- Supports one oil-filled electrical box and its oil compensator inside a flooded underwater frame.
- It spans the 300 mm opening between two titanium angles and is carried by both. Three lie flat and two stand upright.
- From the tray's centre, x along the hull and y across: the box has M8 feet at x = ±100, y = −5 and −115. Its foot flange is 222 mm long.
- The compensator has M8 feet at x = ±60, y = 95.
- All these feet are 8 mm thick and are held by M8 × 16 screws. The hull's panels lie right behind the tray, so no screw may stand out of its back.
- Together they weigh up to 5.7 kg, so 112 N at 2 g.
- Boxes are changed from one side only; the tray's back cannot be reached.
- Ten a year, in seawater.

Since no hand reaches the back, loose nuts are ruled out. The six M8 threads are cut in the tray itself, through 10 mm of plate. The screws reach 16 − 8 = 8 mm into it, which is one diameter of engagement and ample for 112 N; their tips stay 2 mm short of the tray's back.

The tray is titanium grade 2, like the angles it is welded to. It is laser-cut flat, 300 mm across to fill the opening and 230 mm long to carry the 222 mm foot flange.

A 140 × 110 mm window under the box removes about 0.7 kg. It stays more than 30 mm from the thread centres. Even treated as a simple beam, with the load in the middle and only the 90 mm beside the window counted, the plate sees 112 × 300 / 4 / 1,500 = 5.6 MPa. Thread length sets the thickness, not strength.

CAD program (OpenSCAD, mm):

```openscad
// Tray.

$fn = 96;

CAVITY = 250;  // half the width of the frame
PLATE = 10;
ANGLE_LEG = 100;
SPAN = CAVITY - ANGLE_LEG;  // half the opening between two longerons
TRAY_L = 230;
BOX_Y = -60;
BOX_BOLTS = [100, 55];
COMPENSATOR_Y = 95;
COMPENSATOR_BOLT = 60;

BOX_FEET = [for (a = [-1, 1], b = [-1, 1]) [a * BOX_BOLTS[0], BOX_Y + b * BOX_BOLTS[1]]];
COMPENSATOR_FEET = [for (a = [-1, 1]) [a * COMPENSATOR_BOLT, COMPENSATOR_Y]];

module rounded_rectangle(size, r) {
    offset(r = r)
        square([size[0] - 2 * r, size[1] - 2 * r], center = true);
}

// threads stand at their major diameter
module through_tapped(points, m) {
    for (p = points)
        translate(p)
            circle(d = m);
}

linear_extrude(height = PLATE)
    difference() {
        square([TRAY_L, 2 * SPAN], center = true);
        translate([0, BOX_Y])
            rounded_rectangle([140, 110], 20);
        through_tapped(concat(BOX_FEET, COMPENSATOR_FEET), 8);
    }
```
